An air cylinder's rear clevis is held by a screw that can draw it forward 30 mm. Design the piece between clevis and screw.

From the clevis pin's centre, along the cylinder's line: the clevis slot is 12.4 wide and 12 deep behind the pin, and its cheeks end 11 ahead of it. The pin is 9.94 in diameter. Ahead, a fixed lug starts at 53 and is 8 thick; a spring washer of 3 and a hand nut of 10 follow it. The screw is a bought M12 rod, 80 long, in weldable steel, and must fill that nut. When the clevis is fully forward, a jam nut stands only 17 ahead of the pin.

The cylinder pushes with 563 N and pulls with 484 N, up to four times a second. Mud and water reach it. 320 a year.

The space decides the shape: a 12.4 slot, 12 behind the pin and 17 ahead of it. A small flat eye fits, 12 thick with a radius of 10, so it has 0.4 of side play and 2 of room behind.

Toward the screw the round runs out to a flat, 16 wide and 10 from the pin. The M12 rod is butted there and welded. From 10, its 80 reach 90; the hand nut ends at 74, so the nut is always full. With the clevis fully forward, the eye still stays 7 short of the jam nut.

The eye itself is hardly stressed: beside the hole, two strips of 4.95 × 12 carry 563 N at under 5 MPa. I choose S355 because it welds well to the rod.

The weld is the weak spot, since push and pull swing its load by 1,047 N up to four times a second. The rod is as thick as the eye, so a fillet finds no ledge above and below it. One of 2 on the rest has about 29 mm² of throat and sees 36 MPa, while a weld root lasts only at about 15. So the rod's end must be bevelled 4 × 45° all round before welding, and the groove filled: its ring of 100 mm² sees 10 MPa. The seam ends 14 ahead of the pin, 3 short of the jam nut. It is dressed flush with the eye's two faces, because the clevis cheeks reach 1 past the flat.

The outline is laser cut from plate. Rolled plate can be 0.4 or more over its gauge, which would use up the side play, so it is measured first, and ground if it is over 12.2. The 10.1 hole is drilled in a jig, since a pin bears on its wall and wants it straight. Zinc goes on after welding.

CAD program (build123d, mm):

```python
"""Anchor eye. The opening screw is welded to its flat, toward +x."""

from math import radians, tan
from build123d import *

RAM_EYE = 10
ANCHOR_EYE_W = 12
ANCHOR_EYE_R = 10


def outline(*corners):
    """A face through corners (u, v) or (u, v, radius)."""
    points, edges, ends = [Vector(*c[:2]) for c in corners], [], []
    for k, corner in enumerate(corners):
        here = points[k]
        back, ahead = (points[k - 1] - here).normalized(), (points[(k + 1) % len(points)] - here).normalized()
        reach = corner[2] / tan(radians(back.get_angle(ahead) / 2)) if len(corner) > 2 else 0
        ends.append((here + back * reach, here + ahead * reach, -back))
    for k, (start, end, heading) in enumerate(ends):
        if (start - ends[k - 1][1]).length > 1e-6:
            edges.append(Edge.make_line(ends[k - 1][1], start))
        if (end - start).length > 1e-6:
            edges.append(Edge.make_tangent_arc(start, heading, end))
    face = Face(Wire(edges))
    return face if face.normal_at().Z > 0 else -face


def holes(d, *points):
    with Locations(*points):
        Circle(d / 2, mode=Mode.SUBTRACT)


r = ANCHOR_EYE_R
with BuildPart() as plate:
    with BuildSketch():
        Circle(r)
        add(outline((0, -r), (r, -8), (r, 8), (0, r)))
        holes(RAM_EYE + 0.1, (0, 0))
    extrude(amount=ANCHOR_EYE_W / 2, both=True)

result = plate.part
```
